A suction fan in a window cleaning robot blows upward through the middle of the cover. This part leads the air out, keeps fingers out and carries the start button's board. Take depths from the cover's top face, on the fan's axis. The cover is 2.5 mm thick with a 74.4 mm hole, and its bosses for 2 mm screws end 7.2 mm down at (±37.1, ±19.7). The fan's round rim, 74 mm across, lies 15.3 mm down; a soft foam ring 6 mm thick, to be squeezed by about a third, seals the joint. The board is 39 mm across and 1.6 mm thick, with its upper face 8.4 mm down and screws at (±16, 0). Its plug and leads leave at 42 degrees from x. A light ring of 24 mm passes through the centre. The fan motor's bell, 28 mm across, ends 12.4 mm down. The air is damp.

The air needs a wide way out that no finger can enter. The top therefore has 36 radial slots, 10 x 2.2 mm each, about 7.5 cm² together. They lie outside the board, so the air passes round it.

A skirt hangs from the top, 0.4 mm clear of the board's edge, and keeps the damp exhaust off the electronics. Two bosses inside it hold the board. Notches in the skirt and the outer wall let the plug and leads out above the motor's bell.

The outer wall is 1.7 mm thick and ends 11.5 mm down. That leaves 3.8 mm for the 6 mm foam, a squeeze of 37 %. Four ears screw up against the cover's bosses. The part is moulded in ABS and parted at those ears, and everything in it opens along the axis, so a plain two-part mould is enough.

The model, in CadQuery:

```python
"""Exhaust duct. z runs up the fan's axis, and the cover's top face lies at z = 57."""

import math
import cadquery as cq

DRAFT = 0.6  # ribs, bosses and bores
LEAD_IN = 0.3  # at the mouths of pilot holes, seats and bores


def four(x, y):
    return [(sx * x, sy * y) for sy in (1, -1) for sx in (1, -1)]


def polar(r, angle):
    return r * math.cos(math.radians(angle)), r * math.sin(math.radians(angle))


SMALL_BOSS, SMALL_PILOT, SMALL_CLEAR = 5, 1.6, 2.3  # for 2
TOP_WALL = 2.5
TOP_Z = 57
CEILING_Z = TOP_Z - TOP_WALL
FAN_R = 37
FAN_WALL = 1.7
FAN_NOTCH = 42
DUCT_Z, DUCT_EAR_Z, DUCT_EAR_T, DUCT_EARS, VENTS, VENT_R = 45.5, 47.4, 2.4, four(*polar(42, 28)), 36, 29
GUIDE_D = 24
KEY_BOARD_D = 39
KEY_BOARD_Z = 47
KEY_SCREWS = [(16, 0), (-16, 0)]
KEY_PLUG_W, KEY_LEAD_Z = 7, 50.1
BOARD_T = 1.6
KEY_TOP = KEY_BOARD_Z + BOARD_T


def level(z):
    return cq.Workplane("XY", origin=(0, 0, z))


def inset(height, lean):
    return height * math.tan(math.radians(lean))


def drafted(places, d, start, end, lean=DRAFT):
    """Round solids along z, their sides leaning in from the start."""
    height = abs(end - start)
    direction = cq.Vector(0, 0, math.copysign(1, end - start))
    cone = cq.Solid.makeCone(d / 2, d / 2 - inset(height, lean), height, cq.Vector(0, 0, 0), direction)
    return level(start).pushPoints(places).eachpoint(lambda loc: cone.moved(loc))


def revolved(points):
    """Turns a profile of (radius, z) points about the fan's axis."""
    return cq.Workplane("XZ").polyline(points).close().revolve(360, (0, 0, 0), (0, 1, 0))


# the wall leans in both ways from the ears' underside, and its top edge is chamfered
top_r = FAN_R - inset(TOP_Z - DUCT_EAR_Z, 1)
slant_x, slant_z = 0.6 * math.sin(math.radians(1)), 0.6 * math.cos(math.radians(1))
duct = revolved(
    [
        (0, DUCT_Z),
        (FAN_R - inset(DUCT_EAR_Z - DUCT_Z, 1), DUCT_Z),
        (FAN_R, DUCT_EAR_Z),
        (top_r + slant_x, TOP_Z - slant_z),
        (top_r - 0.6, TOP_Z),
        (0, TOP_Z),
    ]
)

# each bar carries two opposite ears, and the bore clears its middle
for x, y in DUCT_EARS[:2]:
    bar = level(DUCT_EAR_Z).slot2D(2 * math.hypot(x, y) + 7, 7, math.degrees(math.atan2(y, x)))
    duct = duct.union(bar.extrude(DUCT_EAR_T))
duct = duct.cut(drafted([(0, 0)], 2 * (FAN_R - FAN_WALL), DUCT_Z, CEILING_Z, 1))

# a skirt keeps the exhaust off the button board
skirt_in, skirt_out = KEY_BOARD_D / 2 + 0.3, KEY_BOARD_D / 2 + 1.9
skirt_lean = inset(CEILING_Z - KEY_BOARD_Z, 1.2)
duct = duct.union(
    revolved(
        [
            (skirt_in, CEILING_Z),
            (skirt_out, CEILING_Z),
            (skirt_out - skirt_lean, KEY_BOARD_Z),
            (skirt_in + skirt_lean, KEY_BOARD_Z),
        ]
    )
)

# drafted bosses, with pilot holes from their ends back to the ceiling
duct = (
    duct.union(drafted(KEY_SCREWS, SMALL_BOSS, CEILING_Z, KEY_TOP))
    .cut(drafted(KEY_SCREWS, SMALL_PILOT, KEY_TOP, CEILING_Z))
    .cut(drafted(KEY_SCREWS, SMALL_PILOT + 2 * LEAD_IN, KEY_TOP, KEY_TOP + LEAD_IN + 0.1, 45))
)

duct = duct.cut(level(CEILING_Z).circle(GUIDE_D / 2 + 0.1).extrude(TOP_WALL)).cut(
    level(CEILING_Z).polarArray(VENT_R, 0, 360, VENTS).slot2D(10, 2.2).extrude(TOP_WALL)
)

# ways out for the button's plug and leads, which stay above the fan's bell
ways_out = (
    level(DUCT_Z)
    .pushPoints([(KEY_BOARD_D / 2 + 1, 0)])
    .rect(4, KEY_PLUG_W + 0.6)
    .pushPoints([(FAN_R, 0)])
    .rect(5, 3)
    .extrude(KEY_LEAD_Z + 1.8 - DUCT_Z, taper=2)
    .rotate((0, 0, 0), (0, 0, 1), FAN_NOTCH)
)
duct = duct.cut(ways_out)
duct = duct.cut(level(DUCT_EAR_Z).pushPoints(DUCT_EARS).circle(SMALL_CLEAR / 2).extrude(DUCT_EAR_T))

result = duct
```
